This floor pan carries every unit of a round indoor robot vacuum, 200,000 a year, plus a 100 N lean. From the floor (z0) and the body's centre, +y forward, it needs screw seats for gearbox at z31.5, (±24.2,84.2), (-28,40.4), (38,33); dust tray at z48.4, (±54,3), (±46.8,-56.5); top rim at z51, (±35,67.4); blower at z27, (22.5,-90.5), (-25,-90.5), (-38.5,-43), and z36.4, (82,-33.8), (80,15.5); cell clamp at z19, (-80.5,42), (-51.5,42); socket board at z19.2, (99,38), (103.7,22.1); lip bar at z13.2, (0,1.4), (±23,1.4). The 230 mm shell meets it at z15 (z19.5 in a 57.4 mm wide notch under its vent, at 4°), with screw bosses at z30, radius 100, 35/90/145/200/270/340° from +x towards +y; a 52 mm wheel turret turns at (0,60), 24x8 mm idlers on 2x18 mm pins at (±70,-55,12), an 18.4x68 mm cell lies along y from (-66,8,17), air enters 60x6 mm from y6, a 4 mm wide sponge gasket lies round x±30, y-5 to 12, the fan's two 1.2 mm wires pass (44,-6), and a 5 mm socket nose leaves at 16.5°, z15.6.

So many seats at different heights call for one moulding, and ABS is stiff and tough enough for it. The floor is 2 mm thick, 5 mm above the ground.

The tall seats are posts 6.4 mm across at the top, cored from below so that they don't sink or cool slowly. Their 2.1 mm pilots take thread-forming screws. The turret turns in a 54 mm well, whose wall rises to the gearbox's seat and helps to carry it. The shell's screws enter through six wells from below, so none shows on top.

A hump covers each idler. Its pin is pushed up into a slot, past barbs on two sprung fingers, and needs no screw.

The socket's 5.3 mm hole reaches from z 12.95 to 18.25, across the seam at 15. The rim therefore rises to 19.3 there and keeps the hole in one piece. Only this hole needs a slide.

The model, in FreeCAD:

```python
"""Base."""

import FreeCAD as App
import Part
from FreeCAD import Vector
from math import cos, radians, sin, tan


def polar(radius, angle, centre=(0, 0)):
    return centre[0] + radius * cos(radians(angle)), centre[1] + radius * sin(radians(angle))


def mirrored(points):
    """Each point, and its twin on the left."""
    return [(side * x, y) for x, y in points for side in (1, -1)]


def shifted(points, by):
    return [(x + by[0], y + by[1]) for x, y in points]


WALL = 2  # outer housings
THIN = 1.6  # inner housings
RIB = 1.2
DRAFT = 0.7  # degrees
SLOPE = tan(radians(DRAFT))
PLAY = 0.2  # between two mouldings
FILLET = 0.6  # in inside corners
SCREW_D = 2.6
PILOT_D, CLEAR_D, BOSS_D = 2.1, 2.9, 5.6
PILOT_DEEP = 7.4
POST_D, POST_CORE_D = 6.4, 3.2  # tall posts are cored from below
RADIUS = 115
UNDERSIDE = 5  # floor clearance
DECK = UNDERSIDE + WALL
SEAM = 15
FOOT_R = 3
RIM_IN, LIP_R, LIP_H = 112.2, 113.5, 2  # the base's rim and its locating lip
SHELL_SCREW_R, SHELL_SCREW_ANGLES = 100, (35, 90, 145, 200, 270, 340)
SHELL_SCREWS = [polar(SHELL_SCREW_R, a) for a in SHELL_SCREW_ANGLES]
TOWER_Z, TOWER_D, TOWER_BORE = 30, 9.4, 6  # wells for the shell's screws
VENT_ANGLE = 4
RAISED_W, RAISED_Z, RAISED_R, RAISED_PROUD = 57, 19.3, 114.7, 0.4
SOCKET_ANGLE, SOCKET_Z, SOCKET_HOLE = 16.5, 15.6, 5.3  # the hole takes the socket's nose
APRON_Z = 51
APRON_SCREWS = mirrored([(35, 67.4)])
SLOT_HALF, SLOT_Y0, SLOT_Y1 = 30, 6, 12  # 1.5 l/s rise at 5.2 m/s through the 4.8 mm that the floor lip leaves free
BAR_BOSS_Z = 13.2
BAR_SCREWS = [(x, 1.4) for x in (-23, 0, 23)]
GASKET_W = 4
NOZZLE_REAR = -5
CHAMBER_HALF = 50
CHAMBER_CENTRE = -29.5
JOINT_Z = 50
CHAMBER_SCREWS = mirrored([(CHAMBER_HALF + 4, 3), polar(CHAMBER_HALF + 4, -30, (0, CHAMBER_CENTRE))])
FAN = (0, -59)
SCROLL_Z0, SCROLL_Z1 = 14, 29
DUCT_RISE = 9.4
SCROLL_SCREWS, DUCT_SCREWS = [(22.5, -31.5), (-25, -31.5), (-38.5, 16)], [(82, 25.2), (80, 74.5)]
SHAFT_D = 2
RUN = 0.1
RUN_D = SHAFT_D + RUN
TURRET = (0, 60)
WELL_D = 54
BOX_Z = 31.5
BOX_SCREWS = [*(polar(34.2, a) for a in (45, 135, 215)), (38, -27)]
IDLER_X, IDLER_Y, IDLER_D, IDLER_W, IDLER_PIN_L = 70, -55, 24, 8, 18
IDLER_ROOM, BARB, FINGER_L = 1.3, 0.8, 13  # a sprung finger with a barb holds each end of the pin
CELL_X, CELL_Y, CELL_Z, CELL_D, CELL_L = -66, 8, 17, 18.4, 68  # an 18650 with sleeve, tabs and thermistor; outside the top rim, so that a driver reaches its clamp
CRADLE_D, CRADLE_L, STOP_W, STOP_Z, GUSSET = 19, 68.8, 12, 15, 5
CLAMP_SPAN = 29
CLAMP_Z = 19
CLAMP_SCREWS = [(CELL_X + s * CLAMP_SPAN / 2, CELL_Y + CELL_L / 2) for s in (1, -1)]
JACK_FRONT = 10.8
JACK_AXIS = 3.6
JACK_R = RIM_IN - 0.2 - JACK_FRONT
JACK_BOARD_Z = SOCKET_Z + JACK_AXIS  # the socket hangs under its board
JACK_SCREWS = mirrored([(8.3, -4.5)])
WIRE_CLIP = (44, -6)

ORIGIN, UP = Vector(0, 0, 0), Vector(0, 0, 1)


def profile(points, corners=None):
    """A closed wire through the points; corners gives the radius at a point's index."""
    corners = corners or {}
    ends, arcs = [], []
    for i, p in enumerate(points):
        radius = corners.get(i, 0)
        if not radius:
            ends.append((p, p))
            arcs.append(None)
            continue
        back = (points[i - 1] - p).normalize()
        ahead = (points[(i + 1) % len(points)] - p).normalize()
        half = back.getAngle(ahead) / 2
        start, end = p + back * (radius / tan(half)), p + ahead * (radius / tan(half))
        middle = p + (back + ahead).normalize() * (radius / sin(half) - radius)
        ends.append((start, end))
        arcs.append(Part.Arc(start, middle, end).toShape())
    edges = []
    for i, arc in enumerate(arcs):
        if arc:
            edges.append(arc)
        edges.append(Part.LineSegment(ends[i][1], ends[(i + 1) % len(ends)][0]).toShape())
    return Part.Wire(edges)


def turned(points, corners=None):
    """Revolves a section, given as radius and height, about the z axis."""
    section = profile([Vector(r, 0, z) for r, z in points], corners)
    return Part.Face(section).revolve(ORIGIN, UP, 360)


def rectangle(x0, x1, y0, y1, z, corner=0):
    points = [Vector(x0, y0, z), Vector(x1, y0, z), Vector(x1, y1, z), Vector(x0, y1, z)]
    return profile(points, {i: corner for i in range(4)})


def block(x0, x1, y0, y1, z0, z1, corner=0):
    return Part.Face(rectangle(x0, x1, y0, y1, z0, corner)).extrude(Vector(0, 0, z1 - z0))


def drafted(x0, x1, y0, y1, wide, narrow, corner=0):
    """A block that narrows by the draft from height wide to height narrow."""
    d = SLOPE * abs(narrow - wide)
    return Part.makeLoft([rectangle(x0, x1, y0, y1, wide, corner),
                          rectangle(x0 + d, x1 - d, y0 + d, y1 - d, narrow, corner - d if corner else 0)], True, True)


def placed(shape, x, y, angle=0):
    return shape.rotated(ORIGIN, UP, angle).translated(Vector(x, y, 0))


def discs(d, points, z0, z1):
    return [Part.makeCylinder(d / 2, z1 - z0, Vector(x, y, z0)) for x, y in points]


def boss(points, d, root, tip):
    """Round bosses or cored holes with draft, d across at the tip."""
    height = abs(tip - root)
    way = Vector(0, 0, 1 if tip > root else -1)
    return [Part.makeCone(d / 2 + SLOPE * height, d / 2, height, Vector(x, y, root), way) for x, y in points]


def post(points, d, root, tip):
    """Bosses that stand on a flat floor, with a fillet round the root."""
    foot = d / 2 + SLOPE * (tip - root)
    one = turned([(0, root - 0.1), (foot + 2 * FILLET, root - 0.1), (foot + 2 * FILLET, root), (foot, root),
                  (d / 2, tip), (0, tip)], {3: FILLET})
    return [placed(one, x, y) for x, y in points]


def pilot(points, mouth, end):
    """Cored pilot holes for the thread-forming screws, each with a lead-in."""
    way, taper = Vector(0, 0, 1 if end > mouth else -1), SLOPE * abs(end - mouth) / 2
    holes = []
    for x, y in points:
        start = Vector(x, y, mouth)
        holes.append(Part.makeCone(PILOT_D / 2 + taper, PILOT_D / 2 - taper, abs(end - mouth), start, way))
        holes.append(Part.makeCone(SCREW_D / 2, PILOT_D / 2, 0.4, start, way))
    return holes


def nozzle(grow):
    """A block round the suction slot and the lip's bar."""
    return block(-SLOT_HALF - grow, SLOT_HALF + grow, NOZZLE_REAR - grow, SLOT_Y1 + grow, DECK, DECK + 2.5, 1 + grow)


def idler_hump(wall):
    """The room round an idler, or with a wall the hump over it."""
    radius, half = IDLER_D / 2 + IDLER_ROOM + wall, IDLER_W / 2 + 0.8 + wall
    hump = Part.makeCylinder(radius, 3 * half, Vector(1.5 * half, 0, IDLER_D / 2), Vector(-1, 0, 0))
    hump = hump.fuse(block(-2 * half, 2 * half, -radius - 1, radius + 1, 0, IDLER_D / 2 + 4))
    return hump.common(drafted(-half, half, -radius + 0.3, radius - 0.3, UNDERSIDE, IDLER_D + 5, 1 + wall))


def pin_ends():
    """The place and angle of each end of each idler's pin, on the floor: +x runs on outward."""
    return [(x + side * (IDLER_PIN_L / 2 + PLAY), IDLER_Y, 90 - side * 90) for x in (IDLER_X, -IDLER_X) for side in (1, -1)]


def finger_window():
    return block(-BARB - 0.8, RIB + 1.5, -3.5, FINGER_L - 1, UNDERSIDE, DECK, 0.5)


def pin_finger():
    """It stands over a window in the deck, and bends outward as the pin is pushed past its barb."""
    catch, top = (IDLER_D - SHAFT_D) / 2 - 0.1, (IDLER_D + SHAFT_D) / 2
    finger = drafted(0, RIB, -2, FINGER_L, DECK, top)
    barb = profile([Vector(x, -SHAFT_D / 2, z) for x, z in
                    ((0.2, catch), (-BARB, catch), (-BARB, catch - 0.4), (0.2, DECK + 0.4))])
    barb = Part.Face(barb).extrude(Vector(0, SHAFT_D, 0))
    return finger.fuse(boss([(RIB / 2, FINGER_L + 0.6)], 2.8, DECK, top) + [barb])


def pin_slot():
    """Open downward, through both walls of an idler's hump."""
    axis_z = IDLER_D / 2
    centre_z = axis_z + (SHAFT_D - RUN_D) / 2
    half = IDLER_PIN_L / 2 - BARB - PLAY
    left, right = Vector(-half, -RUN_D / 2, centre_z), Vector(-half, RUN_D / 2, centre_z)
    low_left = Vector(-half, -RUN_D / 2 - 0.2, centre_z - axis_z)
    low_right = Vector(-half, RUN_D / 2 + 0.2, centre_z - axis_z)
    section = Part.Wire([
        Part.LineSegment(left, low_left).toShape(),
        Part.LineSegment(low_left, low_right).toShape(),
        Part.LineSegment(low_right, right).toShape(),
        Part.Arc(right, Vector(-half, 0, centre_z + RUN_D / 2), left).toShape(),
    ])
    return Part.Face(section).extrude(Vector(2 * half, 0, 0))


def jack_screws():
    turn = App.Rotation(UP, SOCKET_ANGLE)
    places = [turn.multVec(Vector(JACK_R - y, -x, 0)) for x, y in JACK_SCREWS]
    return [(p.x, p.y) for p in places]


def raised_section():
    """It rises under the vent, and stands a little proud of the rim down to the foot."""
    inner, outer = RIM_IN + 0.06, RADIUS + RAISED_PROUD
    plan = (-RADIUS - 5, -RADIUS + 20, -RAISED_W / 2, RAISED_W / 2)
    raised = turned([(RADIUS - 5, UNDERSIDE), (outer - 0.2, UNDERSIDE), (outer, SEAM), (RAISED_R, RAISED_Z),
                     (inner + 0.02 * (RAISED_Z - SEAM), RAISED_Z), (inner, SEAM), (RIM_IN + 0.5, DECK - 0.5)], {1: FOOT_R})
    raised = raised.common(drafted(*plan, SEAM, RAISED_Z + 1).fuse(drafted(*plan, SEAM, UNDERSIDE - 1)))
    return raised.rotated(ORIGIN, UP, VENT_ANGLE + 180)


def cell_stop():
    """A wall across the cell's end, with two gussets behind it; +y runs away from the cell."""
    stop = drafted(-STOP_W / 2, STOP_W / 2, 0, THIN, DECK, STOP_Z)
    thick = RIB + 0.2
    gusset = profile([Vector(-thick, y, z) for y, z in
                      ((1, DECK), (THIN + GUSSET, DECK), (THIN + GUSSET, DECK + 1), (1, STOP_Z))])
    gusset = Part.Face(gusset).extrude(Vector(2 * thick, 0, 0))
    gusset = gusset.common(drafted(-thick / 2, thick / 2, -RADIUS, RADIUS, DECK, STOP_Z))
    return stop.fuse([placed(gusset, x, y) for x, y in mirrored([(STOP_W / 4, 0)])])


def make_base():
    posts = [(shifted(BOX_SCREWS, TURRET), BOX_Z), (CHAMBER_SCREWS, JOINT_Z - THIN), (APRON_SCREWS, APRON_Z),
             (shifted(SCROLL_SCREWS, FAN), SCROLL_Z1 - WALL), (shifted(DUCT_SCREWS, FAN), SCROLL_Z1 + DUCT_RISE - WALL)]
    base = turned([(0, UNDERSIDE), (RADIUS - 0.2, UNDERSIDE), (RADIUS, SEAM), (LIP_R, SEAM), (LIP_R - 0.2, SEAM + LIP_H),
                   (RIM_IN + 0.1, SEAM + LIP_H), (RIM_IN - 0.1, DECK), (0, DECK)], {1: FOOT_R, 6: 1})
    base = base.fuse(raised_section())
    base = base.cut(Part.makeCylinder(SOCKET_HOLE / 2, 5, Vector(*polar(RIM_IN - 1, SOCKET_ANGLE), SOCKET_Z),
                                      Vector(*polar(1, SOCKET_ANGLE), 0)))
    # turret well, posts and screw wells
    base = base.fuse(post([TURRET], WELL_D + 2 * THIN, DECK, BOX_Z) + post(SHELL_SCREWS, TOWER_D, DECK, TOWER_Z + 1))
    for points, top in posts:
        base = base.fuse(post(points, POST_D, DECK, top))
        base = base.cut(boss(points, POST_CORE_D, UNDERSIDE, top - PILOT_DEEP - THIN) + pilot(points, top, top - PILOT_DEEP))
    base = base.cut(boss([TURRET], WELL_D, UNDERSIDE, BOX_Z))
    base = base.cut(boss(SHELL_SCREWS, TOWER_BORE, UNDERSIDE, TOWER_Z - WALL))
    base = base.cut(discs(BOSS_D + 2 * PLAY, SHELL_SCREWS, TOWER_Z, TOWER_Z + 1))
    base = base.cut(discs(CLEAR_D, SHELL_SCREWS, TOWER_Z - WALL, TOWER_Z))
    # suction slot, inside the gasket's kerb
    base = base.fuse(nozzle(GASKET_W + 0.3 + RIB).cut(nozzle(GASKET_W + 0.3)))
    base = base.cut(block(-SLOT_HALF, SLOT_HALF, SLOT_Y0, SLOT_Y1, UNDERSIDE, DECK, 1))
    base = base.fuse(boss(BAR_SCREWS, BOSS_D, DECK, BAR_BOSS_Z))
    base = base.cut(pilot(BAR_SCREWS, BAR_BOSS_Z, UNDERSIDE + 1.2))
    for points, top in ((jack_screws(), JACK_BOARD_Z), (CLAMP_SCREWS, CLAMP_Z)):
        base = base.fuse(post(points, BOSS_D, DECK, top))
        base = base.cut(pilot(points, top, DECK))
    # cell cradle
    middle = CELL_Y + CELL_L / 2
    for side in (1, -1):
        rib = drafted(-11, 11, -0.7, 0.7, DECK, CELL_Z - 3)
        base = base.fuse([placed(rib, CELL_X, middle + side * 22),
                          placed(cell_stop(), CELL_X, middle + side * CRADLE_L / 2, 90 - side * 90)])
    base = base.cut(Part.makeCylinder(CRADLE_D / 2, CELL_L, Vector(CELL_X, CELL_Y, CELL_Z + (CRADLE_D - CELL_D) / 2),
                                      Vector(0, 1, 0)))
    # guide for the fan's lead
    base = base.fuse(boss(shifted(mirrored([(2.6, 0)]), WIRE_CLIP), 2, DECK, SCROLL_Z0 - 1))
    # idler humps, with slots and fingers for the pins
    for x, y in mirrored([(IDLER_X, IDLER_Y)]):
        base = base.fuse(placed(idler_hump(THIN), x, y))
        base = base.cut(placed(idler_hump(0), x, y))
        base = base.cut(placed(pin_slot(), x, y))
    for end in pin_ends():
        base = base.cut(placed(finger_window(), *end))
        base = base.fuse(placed(pin_finger(), *end))
    return base.removeSplitter()


result = make_base()
Part.show(result)
```
